Hold a 1 kg lithium battery up in its frame, so that it neither rattles nor falls, and so that a workshop can take it out.

Take x from the centreline, y from the vehicle's middle and z up from the axle. The pack spans x ±67.5 and y 105 to 175, and its underside is at z -39. Under it goes a foam strip 110 long, 8 wide and 3 thick, which should be squeezed to 2. The frame's rims are at z -16, with M4 threads at (±80, 143) and (±80, 163).

Motor leads cross below, so nothing may hang lower than z -49.5. Housing posts 13 across meet the rims at (±80, 128) and (±81.5, 177.5).

Kerb knocks of 5 g pull down with 50 N. A cell fault must not find fuel here. We build 50,000 a year.

A U-shaped bridge under the pack, screwed to both rims, holds it and comes off with four screws. It is injection moulded in flame-retardant ABS.

Its floor is at z -41, which squeezes the foam to 2 mm. The legs stand 0.5 mm clear of the pack at the floor and open by 1 degree, so the part leaves its core and slips over the pack easily.

The floor is 31 mm wide and 3 mm thick, with three ribs 4.2 mm deep below. They end at z -48.2, above the leads. Taken as a simple beam, it sees about 1,040 N mm from the 50 N. The weakest section has about 70 mm³, so the stress is 15 MPa, well under the 40 or so that ABS bears.

Four long windows lie between the ribs and leave a solid land 8 mm wide in the middle for the foam. The feet are 2.5 mm thick and stay between the housing posts.

The part in CadQuery (millimetres):

```python
"""Battery strap."""

import math
import cadquery as cq

DRAFT = 1
RIM_Z = -16
STRAP_SCREWS, STRAP_X, STRAP_Y0, STRAP_Y1, STRAP_Z = [(80, 143), (80, 163)], 68, 137, 169, -41
FOOT_T, STRAP_T = 2.5, 3


def tan(angle):
    return math.tan(math.radians(angle))


def pairs(places):
    """Each place and its mirror image, fore and aft."""
    return [(side * x, y) for x, y in places for side in (1, -1)]


def drafted(length, width, z0, z1, draft=DRAFT):
    """A centred block that has the length and width at z0 and narrows toward z1."""
    inset = abs(z1 - z0) * tan(draft)
    return (
        cq.Workplane("XY", origin=(0, 0, z0))
        .rect(length, width)
        .workplane(offset=z1 - z0)
        .rect(length - 2 * inset, width - 2 * inset)
        .loft(ruled=True)
    )


def bridge(half_width, y0, y1, z, screws, wall):
    """A moulded U whose feet are screwed under the frame."""
    middle = (y0 + y1) / 2
    mouth = half_width + (RIM_Z - z) * tan(DRAFT)
    outside = drafted(2 * (mouth + wall), y1 - y0, RIM_Z, z - wall).translate((0, middle, 0))
    feet = (
        drafted(2 * (screws[0][0] + 5), screws[1][1] - screws[0][1] + 10, RIM_Z, RIM_Z - FOOT_T)
        .edges("not (|X or |Y)")
        .fillet(3)
        .translate((0, (screws[0][1] + screws[1][1]) / 2, 0))
    )
    # The inside of the bridge, open at both ends
    room = (
        cq.Workplane("XZ", origin=(0, middle, 0))
        .polyline([(-half_width, z), (half_width, z), (mouth, RIM_Z), (-mouth, RIM_Z)])
        .close()
        .extrude(y1 - y0, both=True)
    )
    holes = (
        cq.Workplane("XY", origin=(0, 0, RIM_Z))
        .pushPoints(pairs(screws))
        .circle(2.25)
        .extrude(-FOOT_T)
    )
    return outside.union(feet).cut(room).cut(holes)


def make_battery_strap():
    middle = (STRAP_Y0 + STRAP_Y1) / 2
    strap = bridge(STRAP_X, STRAP_Y0, STRAP_Y1, STRAP_Z, STRAP_SCREWS, STRAP_T)

    rib = drafted(120, 2.2, STRAP_Z - STRAP_T, STRAP_Z - STRAP_T - 4.2)
    for y in (STRAP_Y0 + 1.6, middle, STRAP_Y1 - 1.6):
        strap = strap.union(rib.translate((0, y, 0)))

    slot = drafted(54, 6.4, STRAP_Z, STRAP_Z - STRAP_T, -2).edges("not (|X or |Y)").fillet(2)
    for x in (-31, 31):
        for y in (-7.2, 7.2):
            strap = strap.cut(slot.translate((x, middle + y, 0)))
    return strap


result = make_battery_strap()
```
